A battery pack must not rattle in its bay when a household robot bumps into furniture, yet it must pull out by hand.

- The pack weighs 195 g and is 70 mm long. Each long side has a flat band from 9.3 to 27.9 mm above the pack's underside.
- A pull ribbon, 15 mm wide, is stuck to the middle of one side, up to 18 mm above the underside.
- Between the pack's side and the bay's wall there is 1.07 mm at 23 mm above the underside.
- One piece goes on each long side, and both sides take the same piece.
- It stays on the pack when the pack is changed.
- Indoors, 5 to 40 °C, warmer while charging.
- 120,000 a year.

The gap is small and varies with the pack's shrunk sleeve, so a soft piece has to fill it. Self-adhesive foam sheet, cut on a steel-rule die, needs only a cheap tool and stays on the pack.

The foam is 1.5 mm thick. In the 1.07 mm gap it is squeezed by 0.43 mm, or 29%, so it still presses when the pack is a little thin.

The ribbon leaves 9.9 mm of the flat band free above it. A pad 8 mm high fits there on either side, so one shape serves both. It is 24 mm long, about a third of the pack: enough to steady it, while the small area keeps the drag low when the pack is pulled out. Corners of 2 mm radius keep it from peeling.

The part in build123d (millimetres):

```python
"""Battery pad."""

import math
from build123d import *

DRAFT = 0.6  # degrees


def poly(*corners):
    """A polygon of (x, y) or (x, y, radius), as a function of how far it is grown."""
    points = [Vector(c[0], c[1]) for c in corners]
    turn = math.copysign(1, sum(a.cross(b).Z for a, b in zip(points, points[1:] + points[:1])))

    def wire(grow=0.0):
        bends = []
        for k, p in enumerate(points):
            a, b = (p - points[k - 1]).normalized(), (points[(k + 1) % len(points)] - p).normalized()
            p = p + Vector(a.Y + b.Y, -a.X - b.X) * (turn * grow / (1 + a.dot(b)))
            if len(corners[k]) == 2 or not corners[k][2]:
                bends.append((p,))
                continue
            r, half = max(corners[k][2] + grow * turn * math.copysign(1, a.cross(b).Z), 0.2), math.acos(a.dot(b)) / 2
            bends.append((p - a * r * math.tan(half), p + (b - a).normalized() * r * (1 / math.cos(half) - 1), p + b * r * math.tan(half)))
        edges = []
        for bend, following in zip(bends, bends[1:] + bends[:1]):
            edges += [Edge.make_three_point_arc(*bend)] if len(bend) > 1 else []
            edges.append(Edge.make_line(bend[-1], following[0]))
        return Wire(edges)

    return wire


def rect(x0, x1, y0, y1, r=0):
    return poly((x0, y0, r), (x1, y0, r), (x1, y1, r), (x0, y1, r))


def square(x, y, length, width, r=0):
    return rect(x - length / 2, x + length / 2, y - width / 2, y + width / 2, r)


def tapered(outline, z0, z1, grow=0.0, draft=DRAFT):
    """An outline drawn from z0 to z1; it narrows on the way by its draft."""
    first = outline(grow).moved(Pos(0, 0, z0))
    if not draft:
        return Solid.extrude(Face(first), (0, 0, z1 - z0))
    body = Solid.make_loft([first, outline(grow - abs(z1 - z0) * math.tan(math.radians(draft))).moved(Pos(0, 0, z1))], ruled=True)
    straight = [face for face in body.faces().filter_by(GeomType.BSPLINE) if not face.edges().filter_by(GeomType.CIRCLE)]
    planes = [Face(Wire.make_polygon([edge @ 0 for edge in face.outer_wire().order_edges()])) for face in straight]  # the loft's straight sides, as true planes
    return Solid(Shell([face for face in body.faces() if face not in straight] + planes)) if straight else body


def pad(outlines, z0, z1, grow=0.0, draft=DRAFT, on=(Location(),), twin=False, mode=Mode.ADD):
    """Extrudes outlines on the part that is being built; on: the planes that they lie on; twin: on the left side too."""
    solids = [tapered(o, z0, z1, grow, draft).moved(p) for o in (outlines if isinstance(outlines, list) else [outlines]) for p in on]
    add(solids + [s.mirror(Plane.YZ) for s in solids if twin], mode=mode)


with BuildPart() as foam:
    pad(square(0, 0, 24, 8, 2), 0, 1.5, draft=0)

result = foam.part
```
